- A linear actuator raises and lowers a mower's deck. This piece hangs the actuator's upper end from a frame tube.
- Datum: the axis of the upper pivot bolt, M10, which runs crosswise.
- The tube is 32 mm in diameter and runs fore and aft. Its axis is 37 mm above the datum and 19 mm outboard of it.
- The actuator's fork is centred on the datum, with a slot 6.6 mm wide that is open for 17 mm below the bolt. Its cheeks are rounded to a radius of 14 mm.
- The actuator pulls down with up to 4 kN and swings by about 4° over its travel.
- 300 are needed a year, for outdoor use.

The fork's slot calls for a 6 mm plate. Centred on the fork, that plate's outer face lies 3 mm outboard of the datum, which is exactly where the tube's flank is (19 − 16 mm). A flat laser-cut plate can therefore lie against the tube, with no fold or spacer.

At the bolt the plate is 28 mm wide with a round end of 14 mm radius, which stays inside the 17 mm of slot. The hole is 10.3 mm, free enough for the small swing. Pulling 4 kN, the net section of (28 − 10.3) × 6 mm carries 38 MPa, and the bolt bears with 67 MPa, so S235 is enough.

Above the fork the plate widens to 60 mm, to spread the pull along the tube. Its top edge ends 10 mm above the tube's axis, which leaves a groove for the weld. It is coated with the frame.

The model, in FreeCAD:

```python
"""Actuator lug. The origin lies on the bolt's axis, but in the plate's outer face, 3 mm outboard of the fork's middle; y points outboard and z up."""

import FreeCAD as App
import Part
from FreeCAD import Vector

TOP_Z = 615
PIN_HOLE = 10.3
ACTUATOR_Z = 578
LUG_T = 6


def upright_corners(shape, x, z):
    """The edges across the plate's thickness at (-x, z) and (x, z)."""
    found = []
    for e in shape.Edges:
        c = e.CenterOfMass
        if abs(c.y + LUG_T / 2) < 1e-3 and abs(abs(c.x) - x) < 1e-3 and abs(c.z - z) < 1e-3:
            found.append(e)
    return found


def make_actuator_lug():
    top = TOP_Z - ACTUATOR_Z + 10
    sides = Part.makePolygon([
        Vector(-14, 0, 0), Vector(-14, 0, 14), Vector(-30, 0, 26), Vector(-30, 0, top),
        Vector(30, 0, top), Vector(30, 0, 26), Vector(14, 0, 14), Vector(14, 0, 0),
    ])
    bottom = Part.Arc(Vector(14, 0, 0), Vector(0, 0, -14), Vector(-14, 0, 0)).toShape()
    lug = Part.Face(Part.Wire(sides.Edges + [bottom])).extrude(Vector(0, -LUG_T, 0))
    lug = lug.makeFillet(4, upright_corners(lug, 30, top) + upright_corners(lug, 30, 26))
    lug = lug.makeFillet(6, upright_corners(lug, 14, 14))
    return lug.cut(Part.makeCylinder(PIN_HOLE / 2, LUG_T + 2, Vector(0, 1, 0), Vector(0, -1, 0)))


result = make_actuator_lug()
Part.show(result)
```
